- Holds the free end of a ball screw in a welding machine's table axis.
- The screw's axis lies 35 mm above the base plate. Its far end, about 400 mm away, is fixed and takes all thrust.
- Bearing: 10 x 26 x 8 mm, held on the screw by a circlip. The screw must be free to grow with heat.
- Base plate, measured from below the axis: M6 threads at ±23 mm across, and two 6 mm dowels at ±12 mm standing 10 mm proud. Tools reach it only from above.
- Room: a carriage passes 60 mm above the plate. The nut's housing comes within 14 mm of the bearing's middle.
- Load: radial only, from the screw's own weight and small misalignment.
- 40 a year.

Since the far end takes the thrust, this end must hold the screw radially and let it slide. A 26 mm bore runs straight through the block with no shoulder. If the screw warms by 20 K, 400 mm of steel grows about 0.1 mm, and the 8 mm bearing moves freely in a bore 22 mm long.

I mill the block from S235, 64 mm wide and 56 mm high. That passes under the carriage with 4 mm to spare and leaves 8 mm of steel above the bore. Two M6 screws go down through its full height, with their heads sunk so that nothing stands up into the carriage's path.

The dowel seats are cut from below, 12 mm deep. One is a reamed hole. The other is a slot pointing at it, so the pair fixes the bore's position without fighting over the dowels' spacing.

CAD program (build123d, mm):

```python
"""Floating support."""

import itertools
from build123d import *

UP, DOWN, RIGHT, LEFT, BACK, FRONT = (0, 0, 1), (0, 0, -1), (1, 0, 0), (-1, 0, 0), (0, 1, 0), (0, -1, 0)
CUT = Mode.SUBTRACT


def pm(half, middle=0):
    """The two values that lie half to each side of the middle."""
    return (middle - half, middle + half)


def grid(*values):
    """Every point that takes one of the given values on each axis."""
    return list(itertools.product(*(v if isinstance(v, tuple) else (v,) for v in values)))


CLEAR = {3: 3.4, 4: 4.5, 5: 5.5, 6: 6.6, 8: 9, 10: 11, 12: 13.5, 16: 17.5}
SINK_D = {4: 8.5, 5: 9.5, 6: 11, 8: 14, 10: 17.5, 12: 20}
LEAD_IN = 0.4
NOSE_T = 22
HEAD_PLATE_T = 20
SHIM_T = 0.5
HALF_BOLT_X = pm(54)
HALF_DOWEL_D = 8
HALF_DOWEL_Z = 118
HALF_DOWEL_SEAT, HEAD_DOWEL_D = 14, 10
SCREW_Z = 35
PLINTH_H = 20
DOWEL_D = 6
DOWEL_L = 20
PLINTH_DOWELS = pm(180)
SUPPORT_DOWELS = pm(12)
SUPPORT_L, SUPPORT_W, SUPPORT_H, SUPPORT_SCREWS = 22, 64, 56, pm(23)
PIN_SLOT_PLAY, PIN_SLOT_FLOAT = 0.02, 1  # across the slot, and each way along it
PIN_SLOTS = {  # its mouth, its way into the piece and the way it points; the dowel's diameter; its depth
    "plinth": ((PLINTH_DOWELS[0], 0, 0), UP, RIGHT, DOWEL_D, PLINTH_H),
    "support": ((0, SUPPORT_DOWELS[0], 0), UP, BACK, DOWEL_D, DOWEL_L / 2 + 2),
    "housing": ((HALF_BOLT_X[0], -SHIM_T, HALF_DOWEL_Z), FRONT, RIGHT, HALF_DOWEL_D, HALF_DOWEL_SEAT),
    "head plate": ((HALF_BOLT_X[0], 0, HALF_DOWEL_Z), BACK, RIGHT, HEAD_DOWEL_D, HEAD_PLATE_T),
    "nose": ((HALF_BOLT_X[0], 0, HALF_DOWEL_Z), BACK, RIGHT, HEAD_DOWEL_D, NOSE_T),
}


def block(x, y, z, mode=Mode.ADD):
    """A box that spans x, y and z."""
    with Locations((min(x), min(y), min(z))):
        Box(*(abs(b - a) for a, b in (x, y, z)), align=Align.MIN, mode=mode)


def boss(points, way, d, length, mode=Mode.ADD):
    """A cylinder from each point along way."""
    with Locations(*[Plane(p, z_dir=way).location for p in points]):
        Cylinder(d / 2, length, align=(Align.CENTER, Align.CENTER, Align.MIN), mode=mode)


def drill(points, way, d, depth):
    boss(points, way, d, depth, CUT)


def sink(points, way, size, through, depth=None):
    """A clearance hole, counterbored for a cap screw's head."""
    drill(points, way, CLEAR[size], through)
    drill(points, way, SINK_D[size], depth or size + 1)


def seat(points, way, d, depth):
    """A fitting bore with a lead-in."""
    drill(points, way, d, depth)
    with Locations(*[Plane(p, z_dir=way).location for p in points]):
        Cone(d / 2 + LEAD_IN, d / 2, LEAD_IN, align=(Align.CENTER, Align.CENTER, Align.MIN), mode=CUT)


def pin_slot(name):
    """A dowel's slot with a lead-in."""
    mouth, way, along, d, depth = PIN_SLOTS[name]
    for width, amount, taper in ((d + PIN_SLOT_PLAY, depth, 0), (d + PIN_SLOT_PLAY + 2 * LEAD_IN, LEAD_IN, 45)):
        with BuildSketch(Plane(mouth, along, way)) as sketch:
            SlotCenterToCenter(2 * PIN_SLOT_FLOAT, width)
        extrude(sketch.sketch, amount=amount, taper=taper, mode=CUT)


def screw_support():
    with BuildPart() as support:
        block(pm(SUPPORT_L / 2), pm(SUPPORT_W / 2), (0, SUPPORT_H))
        sink(grid(0, SUPPORT_SCREWS, SUPPORT_H), DOWN, 6, SUPPORT_H)
        seat(grid(0, SUPPORT_DOWELS[1], 0), UP, DOWEL_D, DOWEL_L / 2 + 2)
        pin_slot("support")
    return support.part


with BuildPart() as support:
    add(screw_support())
    seat([(SUPPORT_L / 2, 0, SCREW_Z)], LEFT, 26, SUPPORT_L)  # 6000, H7

result = support.part
```
